- Two people lift a 16 kg home inverter off its battery stack by one of these in each side wall.
- Datum: the centre of the wall's cut-out, on the outer face. The cut-out is 100.6 × 30.6 mm, R6, through 3.2 mm of steel.
- Two M4 screws enter the wall 59 mm to the left and right.
- Outside, air slots begin 70 mm to each side and 28 mm below. The wall ends 25 mm above.
- Inside, 41 mm is free behind the outer face; lower than 18 mm below the datum, only 25 mm. Mains voltage is present in there, so fingers must not get through.
- Load: the weight plus an estimated 60 N of contact grip, (16 × 9.81 + 60) / 2 = 109 N upward.
- Room air up to 35 °C. The fans' exhaust passes one of the two, about 13 K warmer by estimate.
- Needed: 3,000 a year.

A hand hold that also shuts off live parts has to be a closed pocket. I mould it in one piece with its flange, from glass-filled PA6 for stiffness, in a V0 grade because of the mains parts behind it.

- **Pocket:** the mouth is 94 × 24 mm inside its rounded edge, for four fingers, and it is 30 mm deep from the flange's face. It ends 30 mm behind the wall's face, with 11 mm to spare.
- **Mouth edge:** it has a 2 mm radius all round, as a square edge would dig into fingers that lift with 109 N. About 3.4 mm of plastic stays at that corner.
- **Walls:** about 3 mm throughout. The back edge has R4 outside and R1 inside, so it does not thicken there. The sides have 1.5° of draft.
- **Load path:** the pocket's top lies 0.3 mm under the cut-out's steel edge. A hard pull is therefore shared by that edge and the screws.
- **Flange:** 132 × 42 × 3 mm. It covers the cut-out by 5.7 mm above and below and stays clear of the air slots.
- **Gate:** in the middle of the hidden back, so that no flow fronts meet in the wall that the fingers lift.

The model, in FreeCAD:

```python
"""Handle. Its flange lies on the wall at z = 0; the pocket bears on the upper edge of the cut-out."""

import math

import FreeCAD as App
import Part
from FreeCAD import Vector

CLEAR = {3: 3.4, 4: 4.5, 5: 5.5, 6: 6.6, 8: 9}
HANDLE_L, HANDLE_H, HANDLE_DEPTH, HANDLE_WALL, HANDLE_SCREWS = 100, 30, 30, 3, [(-59, 0), (59, 0)]
HANDLE_R = 6
HANDLE_MOUTH_R = 2  # the fingers lift against this edge
HANDLE_DRAFT = 1.5
HANDLE_FLANGE = (132, 42)


def rounds(d, t, places):
    return [Part.makeCylinder(d / 2, t, Vector(x, y, 0)) for x, y in places]


def rounded_rectangle(length, width, r, z=0):
    x, y = length / 2 - r, width / 2 - r
    corners = [(x, y, 0), (-x, y, 90), (-x, -y, 180), (x, -y, 270)]
    arcs = [Part.makeCircle(r, Vector(cx, cy, z), Vector(0, 0, 1), a, a + 90) for cx, cy, a in corners]
    sides = [
        Part.makeLine(a.Vertexes[-1].Point, b.Vertexes[0].Point)
        for a, b in zip(arcs, arcs[1:] + arcs[:1])
    ]
    return Part.Wire([edge for pair in zip(arcs, sides) for edge in pair])


def blank(size, t, r, holes):
    """A flat piece with round corners."""
    return Part.Face(rounded_rectangle(*size, r)).extrude(Vector(0, 0, t)).cut(holes)


def drafted_block(length, width, r, top, bottom_r):
    """A block that narrows downwards from z = top, with a round bottom edge."""
    inset = HANDLE_DEPTH * math.tan(math.radians(HANDLE_DRAFT))
    bottom = top - HANDLE_DEPTH
    block = Part.makeLoft(
        [
            rounded_rectangle(length, width, r, top),
            rounded_rectangle(length - 2 * inset, width - 2 * inset, r - inset, bottom),
        ],
        True,
        True,
    )
    return block.makeFillet(bottom_r, [e for e in block.Edges if e.CenterOfMass.z < bottom + 0.1])


def handle_pocket():
    return drafted_block(
        HANDLE_L - 2 * HANDLE_WALL, HANDLE_H - 2 * HANDLE_WALL, HANDLE_R - HANDLE_WALL, HANDLE_WALL, 1
    )


handle = blank(HANDLE_FLANGE, HANDLE_WALL, 8, rounds(CLEAR[4], HANDLE_WALL, HANDLE_SCREWS))
handle = handle.fuse(drafted_block(HANDLE_L, HANDLE_H, HANDLE_R, 0, 1 + HANDLE_WALL))
handle = handle.cut(handle_pocket()).removeSplitter()
mouth = [
    e
    for e in handle.Edges
    if e.CenterOfMass.z > HANDLE_WALL - 0.01
    and abs(e.CenterOfMass.x) < HANDLE_L / 2
    and abs(e.CenterOfMass.y) < HANDLE_H / 2
]
handle = handle.makeFillet(HANDLE_MOUTH_R, mouth)

result = handle
Part.show(result)
```
